A control console stands on a sloping steel plate, with a plastic cover sheet between them. Steel spacers carry the console through holes in the plastic. This part forms the console's foot, one inside each side panel. Datum: the line through the two screws of one side.

- Two M8 screws, 95 mm apart, come up through the spacers and stand 10.5 mm above them. Nobody can reach a nut from above.
- Spacers: 24 mm diameter, in 34 mm holes of the plastic, which should not show.
- The console's side panel, 3 mm steel, stands 20 mm outside the screw line.
- Pull on one screw: 300 N, when the driver leans on the steering head.
- Humid greenhouse air.
- Yearly need: 120.

Since no nut can be reached, the foot has to hold the threads itself. A bar cut from 12.7 mm S235 plate gives the M8 screws their full 10.5 mm and still covers their ends. Against 300 N that is ample; the thread length sets the thickness, not the load.

The bar is 40 mm wide. Its outer edge meets the side panel, 20 mm from the screws, and is welded there. The same width covers the 34 mm holes in the plastic by 3 mm on each side. It is 140 mm long, so it runs at least 20 mm past each screw and gives a long weld.

The outline and the holes are laser-cut and the holes tapped in a jig. The corners have a 3 mm radius. The foot is powder coated together with the console.

The part in build123d (millimetres):

```python
"""Console foot."""

from functools import cache
from build123d import *

SLAB = 12.7
FOOT_W, FOOT_S, FOOT_SCREWS = 40, (165, 305), (190, 285)


def circles(d, spots):
    with Locations(*spots):
        Circle(d / 2, mode=Mode.SUBTRACT)


@cache
def make_console_foot():
    with BuildPart() as foot:
        with BuildSketch():
            with Locations((0, sum(FOOT_S) / 2)):
                RectangleRounded(FOOT_W, FOOT_S[1] - FOOT_S[0], 3)
            circles(8, [(0, s) for s in FOOT_SCREWS])
        extrude(amount=SLAB)
    return foot.part


result = make_console_foot()
```
